The hood of an orchard sprayer needs its right upper edge, between roof and side wall, and it must keep rain out; 50 a year. With x from the hood's rear, y from the centreline and z from the ground, it meets the flat roof at y −275, z 1003. From x 864 forward the roof rises, and an upright cheek of 1.5 mm sheet stands on the shoulder from x 884 to 1071, with its inner face in line with that edge. The walls end at z 958, at x 0 and y −480, with a 45 mm cut corner between them. In front, its top edge runs from (1032, −435) to (1071, −275). A hatch needs x 111 to 366 open from y −326 outward. Its hinge has a knuckle 150 long and 8 thick on that edge, two M4 studs at x 183.5 and 293.5, y −308, and 4 N m of friction. A recessed scoop joins at top corners x 400, 468, 681 and 749, y −435, −367, −367 and −435. At the walls' top the slopes end at x 419 and 730 beside the scoop, and at x 1021 in front.

Top and slopes are one sheet, so water meets bends and not seams wherever hatch and scoop leave the edge whole, but for two slits at the rear corner. I cut 1.5 mm DC01 by laser and fold five strips down at 45 degrees: three round the rear corner, one between hatch and scoop, one in front of the scoop. Inside radius is 1.5 mm. The three rear strips leave two slits between them, 66 mm long and 1.25 mm wide, each with a hole of about 3 mm at its upper end. Open, they let rain in, so I TIG weld both shut over their full length, holes included, before the hood is painted.

Free edges stand back 0.65 mm from the theoretical corner, to leave room for the weld to walls and scoop. Only the edge at y −275 keeps its full size, where it butts against the roof and, in front, carries the cheek.

The hatch and scoop openings are in the flat blank. A notch 152 mm long and 4.35 mm deep gives the hinge's knuckle 1 mm of play, and two 4 mm holes take its pressed studs, whose heads are flush with the top.

Round the hatch the bare sheet metal doesn't keep rain out: with the hatch's own 1.5 mm the gap in the flat top is 2.15 mm wide, and the notch is open beside the knuckle. So once the hood is painted, I close the gap from above with 1 mm soft rubber. One sheet covers the whole hinge edge from x 95 to 382: I glue it to the top and to the hatch, 20 mm wide on each, and leave it loose for 10 mm either side of the hinge's axis, as the knuckle stands 4 mm proud. I ask the hatch's designer for a strip of the same rubber down each side edge: it starts under that sheet, is glued to the hatch, 20 mm wide, and reaches 15 mm over this part. The hatch then no longer folds back quite flat.

CAD program (CadQuery, mm):

```python
"""Right shoulder."""

import cadquery as cq
from math import degrees, radians, tan

SIDES = (-1, 1)
SKIN, SKIN_BEND, SEAM = 1.5, 1.5, 0.65
HOOD_HALF = 480
HOOD_MID = 275
HOOD_FRONT = 1071
HOOD_CORNER = 1021
ROOF_Z, BEVEL = 1003, 45
EAVES_Z, EAVES_Y, MITRE = ROOF_Z - BEVEL, HOOD_HALF - BEVEL, BEVEL * tan(radians(22.5))
EAVES_END = HOOD_CORNER + (HOOD_FRONT - HOOD_CORNER) * BEVEL / (HOOD_HALF - HOOD_MID)
SCOOP_XS, SCOOP_DEEP = (419, 730), 68
HATCH_XS = (111, 366)
HATCH_Y = 326
HATCH_X = sum(HATCH_XS) / 2
BUTT_L = 150
KNUCKLE = 8
BUTT_STUDS = (110, 18)


def folded(facets, out, t=SKIN, r=SKIN_BEND, seam=0, square=()):
    """Sheet metal behind its outer facets, each bent with inside radius r from the first facet that it shares an edge with.

    out: the outward side of the first facet. Free edges stand back by seam, for the weld, unless they lie in a plane of square: (axis, value).
    """
    facets = [[cq.Vector(p) for p in f] for f in facets]
    key = lambda p: (round(p.x, 2), round(p.y, 2), round(p.z, 2))
    sides = lambda f: list(zip(f, f[1:] + f[:1]))
    normal = lambda f: sum((a.cross(b) for a, b in sides(f)), cq.Vector()).normalized()
    owner, bent = {}, []
    for i, f in enumerate(facets):
        if normal(f).dot(cq.Vector(out)) < 0 if i == 0 else any((key(a), key(b)) in owner for a, b in sides(f)):
            f.reverse()
        shared = sorted((edge for edge in [(key(b), key(a)) for a, b in sides(f)] if edge in owner), key=owner.get)
        bent += [edge[::way] for edge in shared[:1] for way in SIDES]
        owner.update({(key(a), key(b)): i for a, b in sides(f)})
    solids, lips = [], {}
    for f in facets:
        n, lines = normal(f), []
        for a, b in sides(f):
            u, edge = (b - a).normalized(), (key(a), key(b))
            back = 0 if any(abs(a.toTuple()[k] - v) + abs(b.toTuple()[k] - v) < 0.01 for k, v in square) else seam
            if edge in bent:
                m = normal(facets[owner[edge[::-1]]])
                back = (r + t if n.cross(m).dot(u) > 0 else r) * tan(n.getAngle(m) / 2)
            lines.append((a, u, n.cross(u), back, edge))
        corners = []
        for (_, u, p, e, _), (a, v, q, g, _) in zip(lines[-1:] + lines, lines):
            straight = abs(u.dot(q)) < 1e-6
            corners.append([a + p * e, a + q * g] if straight else [a + p * e + u * ((g - e * p.dot(q)) / u.dot(q))] * 2)
        lips.update({line[4]: (c[1], d[0], n) for line, c, d in zip(lines, corners, corners[1:] + corners[:1])})
        points = [p for c in corners for p in (c if (c[0] - c[1]).Length > 1e-6 else c[:1])]
        face = cq.Face.makeFromWires(cq.Wire.makePolygon(points, close=True))
        solids.append(cq.Solid.extrudeLinear(face, n * -t))
    for edge in (e for e in bent if owner[e] < owner[e[::-1]]):
        (a, b, n), (c, d, m) = lips[edge], lips[edge[::-1]]
        u = (b - a).normalized()
        relief = [t * (sum(end in e for e in bent) > 2) for end in edge]
        p, q = a + u * (max(0, (d - a).dot(u)) + relief[0]), b + u * (min(0, (c - b).dot(u)) - relief[1])
        centre = p - n * (r + t) if n.cross(m).dot(u) > 0 else p + n * r
        face = cq.Face.makeFromWires(cq.Wire.makePolygon([p, q, q - n * t, p - n * t], close=True))
        solids.append(cq.Solid.revolve(face, degrees(n.getAngle(m)), centre, centre + n.cross(m)))
    return cq.Workplane(obj=solids[0].fuse(*solids[1:], tol=1e-5).clean())


def scoop_plan():
    """The scoop's corners at the eaves, and above them on the roof."""
    (x0, x1), y = SCOOP_XS, HOOD_HALF
    low = [(x0, y), (x0 + SCOOP_DEEP, y - SCOOP_DEEP), (x1 - SCOOP_DEEP, y - SCOOP_DEEP), (x1, y)]
    return [(*p, EAVES_Z) for p in low], [(p[0] + way * MITRE, p[1] - BEVEL, ROOF_Z) for p, way in zip(low, (-1, -1, 1, 1))]


def make_left_shoulder():
    (low, high), (h0, h1) = scoop_plan(), HATCH_XS
    roof, eaves = (lambda x, y: (x, y, ROOF_Z)), (lambda x, y: (x, y, EAVES_Z))
    rear = [roof(BEVEL, HOOD_MID), roof(BEVEL, EAVES_Y - MITRE), roof(BEVEL + MITRE, EAVES_Y), roof(h0, EAVES_Y)]
    below = [eaves(0, HOOD_MID), eaves(0, EAVES_Y), eaves(BEVEL, HOOD_HALF), eaves(h0, HOOD_HALF)]
    top = [*rear, roof(h0, HATCH_Y), roof(h1, HATCH_Y), roof(h1, EAVES_Y), *high, roof(EAVES_END, EAVES_Y), roof(HOOD_FRONT, HOOD_MID)]
    bevels = [[a, b, d, c] for a, b, c, d in zip(rear, rear[1:], below, below[1:])]  # the two slits between them are TIG welded shut
    bevels += [[roof(h1, EAVES_Y), high[0], low[0], eaves(h1, HOOD_HALF)], [high[3], roof(EAVES_END, EAVES_Y), eaves(HOOD_CORNER, HOOD_HALF), low[3]]]
    studs = cq.Workplane("XY", origin=(0, 0, ROOF_Z - SKIN)).pushPoints(butt_studs(-1)).circle(4 / 2).extrude(SKIN)
    return folded([top, *bevels], (0, 0, 1), seam=SEAM, square=[(1, HOOD_MID)]).cut(hinge_room()).cut(studs)


def butt_studs(leaf):
    """leaf: -1 on the shoulder, 1 on the hatch."""
    return [(HATCH_X + a * BUTT_STUDS[0] / 2, HATCH_Y + leaf * BUTT_STUDS[1]) for a in SIDES]


def hinge_room():
    """For the hinge's knuckle; glued rubber covers it from above."""
    return cq.Workplane("XY", origin=(HATCH_X, HATCH_Y, ROOF_Z - SKIN)).box(BUTT_L + 2, KNUCKLE + 2, SKIN, centered=(True, True, False))


result = make_left_shoulder().mirror("XZ")
```
